- The shoulders of a wooden toy figure: one piece that joins its front and back plates and carries head and arms.
- Datum: middle of the shoulder line on the top face; x left, y rearward. The piece slopes down 5.5° toward the front.
- The front plate crosses the top face from y = −5.2 to −7.9, with an open notch 8.9 mm wide. The back plate crosses from 6.0 to 8.6, with a slot 8.9 mm wide. Both centre on x = 0 and lean inward.
- Arms are 2.5 mm sheets centred at x = ±22.55, each with an 8.9 × 2.4 mm slot at y = 0.
- The head is a 2.5 mm sheet across the body at y = 1.2, with a tab 9 mm wide.
- A child leans with 50 N at y = −2.5.
- 20,000 a year; hand assembly without glue; dry rooms.

Five neighbours meet here, all by tab and slot, so I use a laser-cut 2.5 mm plywood cross with no separate fasteners.

The body is 42.6 mm wide, which sets the arms against its ends. It runs from y = −4.9 to 6.1, close to the inner faces of the leaning plates. All four tabs are 9 mm wide for slots of 8.9 mm, with 0.35 mm chamfers to start them. Front and rear tabs project 3.4 mm because they cross their plates at a slant; the arm tabs project one sheet thickness.

With 50 N at y = −2.5, the front tab takes about 33 N. In a leaning notch this can sit at the tab's tip, 3.4 mm from the root, so stress is 33 × 3.4 / 9.4 = 12 MPa. The piece must be cut with its face grain running front to rear, where plywood bears this easily. Across the grain only the core of three equal plies carries, at about 9 × 12 = 108 MPa, and the tab could break.

The neck slot is 8.9 × 2.4 mm, 0.1 mm under the head's tab both ways.

CAD program (CadQuery, mm):

```python
"""Deck. z = 0 is the underside; the brief's datum lies on the top face, at z = T."""

import cadquery as cq

T = 2.5  # sheet: set to each batch as measured, so that the neck slot and the arm tabs follow it
GRIP = 0.1  # a slot is this much smaller than its tab
TAB = 9  # width of this piece's tabs and of the head's
TAB_CHAMFER = 0.35
DECK_HALF, DECK_FRONT, DECK_REAR, DECK_TAB_L = 21.3, -4.9, 6.1, 3.4
NECK_Y = 1.2


def tab(x, y):
    """A strip whose ends are tabs, with their corners broken to find the slots."""
    return cq.Workplane("XY").rect(x, y).extrude(T).edges("|Z").chamfer(TAB_CHAMFER)


deck = (
    cq.Workplane("XY")
    .rect(2 * DECK_HALF, DECK_REAR - DECK_FRONT)
    .extrude(T)
    .union(tab(TAB, DECK_REAR - DECK_FRONT + 2 * DECK_TAB_L))  # for the front and back plates
    .translate((0, (DECK_FRONT + DECK_REAR) / 2, 0))
    .union(tab(2 * (DECK_HALF + T), TAB))  # for the arms
    .cut(cq.Workplane("XY").center(0, NECK_Y).rect(TAB - GRIP, T - GRIP).extrude(T))
)

result = deck
```
